- Holds the inner end of a drone's arm between two hub plates. Datum: the arm's axis; radii run from the hub's centre.
- Arm: tube, 25 mm outside, inner end at radius 124 mm. A 6 mm cross pin, 32 mm long, passes level through it at radius 155 mm; the screw heads on its ends are 7.6 mm across.
- Plates: inner faces 15 mm above and below the axis. The upper is 1.2 mm thick and ends at radius 157 mm; the lower is 2.5 mm and ends at 178 mm. Both ends are 42 mm wide.
- M3 screws come through each plate at radii of 130 and 143 mm, 16.5 mm either side of the axis.
- Motor leads leave the tube's end through a rubber grommet for a 12 mm hole in a 1.5 mm wall.
- Load: 30 N up at radius 475 mm.
- 300 a year, for outdoor use.

At the screws the thrust makes 30 x 338.5 = 10.2 N m, or about 320 N along each plate. Friction under four M3 screws carries that if they clamp solid metal, so the seat fills the full 30 mm between the plates. I mill it from 6061-T6 bar; 300 a year don't pay for a casting die.

The tube is bonded into a 25.1 mm bore. A window through top and bottom takes out the middle, and leaves a ring at each end and two side walls of about 1.5 mm that touch the tube. Ears, 5.5 mm high, carry the M3 threads outside those walls. The bosses for the pin are counterbored to 8.2 mm, so its screw heads sit inside.

An upper and a lower lip sit 0.3 mm outside the ends of the plates. They place the arm during assembly, and let it slide straight out for repair. The inner web is 1.5 mm thick, to suit the grommet.

The model, in CadQuery:

```python
"""Root seat. Solid between the hub's plates, and screwed to each; the arm is bonded and pinned in it. Origin on the arm's axis, at the tube's inner end."""

import cadquery as cq

plate_gap = 30
bottom_thickness = 2.5
top_thickness = 1.2
tab_width = 42
bottom_tab_r = 178
top_tab_r = 157
lead_in = 0.5
end_play = 0.5  # between the tube's inner end and the web
arm_bore = 25.1  # of the tube's seat
arm_start_r = 124
root_screw_r = (130, 143)
root_screw_span = 33
root_thread = 3
root_width = 28  # over its side walls
root_web = 1.5  # carries the grommet
root_window_r = (127, 157)
root_window_width = 24
ear_size = (6.5, 5.5)  # along the arm, and high
seat_end_r = 165
wing_r = (155, 164)
wing_thickness = 1.5
cradle_end_r = 182
cradle_thickness = 1.5
lip_end_r = 160.5
lip_play = 0.3
lip_notch = 2
pin_r = 155
pin_boss_d = 11.5
pin_boss_height = 3.5
pin_head_room = 8.2
pin_hole = 6  # reamed
pin_length = 32
grommet_seat = 12
pocket_round = 6.5
arm_height = plate_gap / 2
pin_x = pin_r - arm_start_r
pin_boss_y = tab_width / 2 + pin_boss_height
ear_y = (root_screw_span + ear_size[0]) / 2
root_x = (-end_play - root_web, seat_end_r - arm_start_r)
top_lip_x = (top_tab_r + lip_play - arm_start_r, lip_end_r - arm_start_r)
bottom_lip_x = (bottom_tab_r + lip_play - arm_start_r, cradle_end_r - arm_start_r)
root_window = (*[r - arm_start_r for r in root_window_r], root_window_width)


def pairs(places, span):
    """Two points, span apart across the arm, at each place along it."""
    return [(x, side * span / 2) for x in places for side in (1, -1)]


seat_holes = pairs([r - arm_start_r for r in root_screw_r], root_screw_span)


def pocket_outline(start, end, width, radius=pocket_round):
    """A milled room, from start to end along the arm."""
    return (
        cq.Sketch()
        .push([((start + end) / 2, 0)])
        .rect(end - start, width)
        .reset()
        .vertices()
        .fillet(radius)
    )


def ears_outline():
    """A root seat's four ears on one side, seen from that side."""
    places = pairs([r - arm_start_r for r in root_screw_r], plate_gap - ear_size[1])
    return cq.Workplane("XZ").pushPoints(places).rect(*ear_size)


def wing_outline():
    """The ledge that carries the upper lip out to the tab's width, seen from the side."""
    return (
        cq.Workplane("XZ")
        .moveTo(wing_r[0] - arm_start_r, arm_height - wing_thickness)
        .rect(wing_r[1] - wing_r[0], wing_thickness, centered=False)
    )


start, end = root_x
(top_lip, top_lip_end), (bottom_lip, tip) = top_lip_x, bottom_lip_x
seat = (
    cq.Workplane("XY", origin=(start, 0, 0))
    .box(end - start, root_width, plate_gap, centered=(False, True, True))
    .union(ears_outline().extrude(ear_y, both=True))
    .union(wing_outline().extrude(tab_width / 2, both=True))
)

# The lips on the wing and under the cradle locate on the ends of the plates' tabs
upper_lip = (
    cq.Workplane("XZ")
    .moveTo(top_lip, arm_height)
    .rect(top_lip_end - top_lip, top_thickness, centered=False)
    .extrude(tab_width / 2, both=True)
)
cradle = (
    cq.Workplane("XZ")
    .polyline([
        (end, -arm_height),
        (bottom_lip, -arm_height),
        (bottom_lip, -arm_height - bottom_thickness),
        (tip, -arm_height - bottom_thickness),
        (tip, -arm_height + cradle_thickness),
        (end, -arm_height + cradle_thickness),
    ])
    .close()
    .extrude(tab_width / 2, both=True)
)
notch = (
    cq.Workplane("YZ", origin=(0, 0, arm_height + top_thickness))
    .polygon(4, lip_notch)
    .extrude(end)
)
seat = seat.union(upper_lip).union(cradle).cut(notch)

# A boss on each side, for the cross pin
seat = seat.union(
    cq.Workplane("XZ", origin=(pin_x, 0, 0)).circle(pin_boss_d / 2).extrude(pin_boss_y, both=True)
)
for plane, y in (("XZ", -pin_boss_y), ("ZX", pin_boss_y)):
    seat = seat.copyWorkplane(cq.Workplane(plane, origin=(pin_x, y, 0))).cboreHole(
        pin_hole, pin_head_room, pin_boss_y - pin_length / 2, pin_boss_y
    )

# The window leaves a ring at each end of the tube's seat, and two side walls that touch the tube
window = cq.Workplane("XY").placeSketch(pocket_outline(*root_window)).extrude(arm_height, both=True)
bore = (
    cq.Workplane("XY")
    .polyline([
        (start, 0),
        (start, grommet_seat / 2),
        (-end_play, grommet_seat / 2),
        (-end_play, arm_bore / 2),
        (end - lead_in, arm_bore / 2),
        (end, arm_bore / 2 + lead_in),
        (end, 0),
    ])
    .close()
    .revolve(360, (0, 0, 0), (1, 0, 0))
)
screw_holes = (
    cq.Workplane("XY")
    .pushPoints(seat_holes)
    .circle(root_thread / 2)
    .extrude(plate_gap, both=True)
)
seat = seat.cut(window).cut(bore).cut(screw_holes)

result = seat
```
